Design the side wall of a belt guard on a mower. The wall is made in two pieces, which meet halfway between the shafts; a flat face, not part of this job, closes the outside.

- The guard stands on a flat plate. Two parallel shafts leave the plate 398 mm apart, one above the other.
- Lower shaft: pulley of 177 mm outside diameter, which starts 38.5 mm off the plate.
- Upper shaft: clutch drum of 136 mm, which moves up to 20 mm up and 26 mm down.
- The furthest screw head stands 94.5 mm off the plate.
- An 8 mm grease pipe leaves the lower shaft's bearing 24 mm off the plate, rising at 15 degrees to the left as seen from outside, and must end outside the guard.
- The back plate covers a radius of 104 mm about the upper shaft. Below the lower shaft a slot 60 mm wide and 6 mm deep, closed by another plate behind it, runs down the plate and under the wall, and drains the guard.
- Outdoors, with vibration and flying dirt; 600 pieces a year.

The two pieces differ only in a notch, which the lower one has. Each is a U of 2 mm S235: a half circle of 100 mm outside radius with two straight legs of 199 mm. It is laser-cut flat and then rolled, and the halves are butt-welded at their legs.

The inside radius of 98 mm clears the pulley by 9.5 mm, and the drum by 10 mm when it is fully raised. A depth of 102 mm clears the last screw head by 7.5 mm.

The pipe crosses the wall 99 x tan 15° = 26.5 mm above the lower shaft. There one leg of the lower piece has a notch 11 mm wide, open toward the back plate, so the guard slides on and off over the fitted pipe.

One pattern for both would halve the number of different parts, but its price is an unused notch in the upper piece. That notch would be 11 mm wide and about 30 mm from the drum, where ISO 13857 asks for 100 mm behind a slot of that width: a finger could reach the drum. So the upper piece has a pattern of its own, without the notch: a plate welded over it would be a second part as well, and one more weld.

The lower notch is open for 20 mm between the back plate and the pipe, and the pulley turns just over 20 mm from there, which is too close as well. The wall can't close this opening and still slide over the pipe. The back plate's designer is therefore asked for a 2 mm lug, 25 mm wide and 18 mm high, welded to the plate 2 mm inside the wall and centred on the notch. It laps the notch by 7 mm on each side and ends 2 mm below the pipe. The gaps that remain are under 6 mm, where 10 mm to the pulley is enough. Without the lug the guard isn't safe to use.

The drain leaves a gap 6 mm high under the wall. The pulley is √(38.5² + 9.5²) = 39.7 mm from it, where ISO 13857 asks for 10 mm.

CAD program (OpenSCAD, mm):

```openscad
// Guard band: the lower piece, notched for the grease pipe, and the plain upper one, welded together.
//
// The origin lies on the back plate, halfway between the shafts; y points up and z off the plate.

$fn = 96;

SHEET = 2;
ROTOR_Z = 220;
PORT_Z = 24;
PORT_LEAN = 15;
PIPE_D = 8;
CRANK_Z = 618;
GUARD_R = 100;
GUARD_DEPTH = 102;

eps = 0.01;

bend_y = (ROTOR_Z - CRANK_Z) / 2;
inner_r = GUARD_R - SHEET;

// round-bottomed outline, open end at y = top
module outline(r, top) {
    hull() {
        translate([0, bend_y]) circle(r = r, $fn = 360);
        translate([-r, bend_y]) square([2 * r, top - bend_y]);
    }
}

// the legs run eps past y = 0, so that the two pieces overlap at the weld
module band() {
    linear_extrude(GUARD_DEPTH)
        difference() {
            outline(GUARD_R, eps); // the slot in the back plate drains the lower piece
            outline(inner_r, 2 * eps);
        }
}

// notch for the grease pipe, in the lower piece only; the back plate still needs a lug to close it below the pipe
notch = bend_y + (GUARD_R - SHEET / 2) * tan(PORT_LEAN);

module pipe_slot() {
    translate([-GUARD_R - eps, notch, 0])
        rotate([90, 0, 90])
            linear_extrude(GUARD_R + eps)
                hull()
                    for (z = [0, PORT_Z])
                        translate([0, z]) circle(d = PIPE_D + 3);
}

module lower() {
    difference() {
        band();
        pipe_slot();
    }
}

module upper() {
    rotate([0, 0, 180]) band();
}

union() {
    lower();
    upper();
}
```
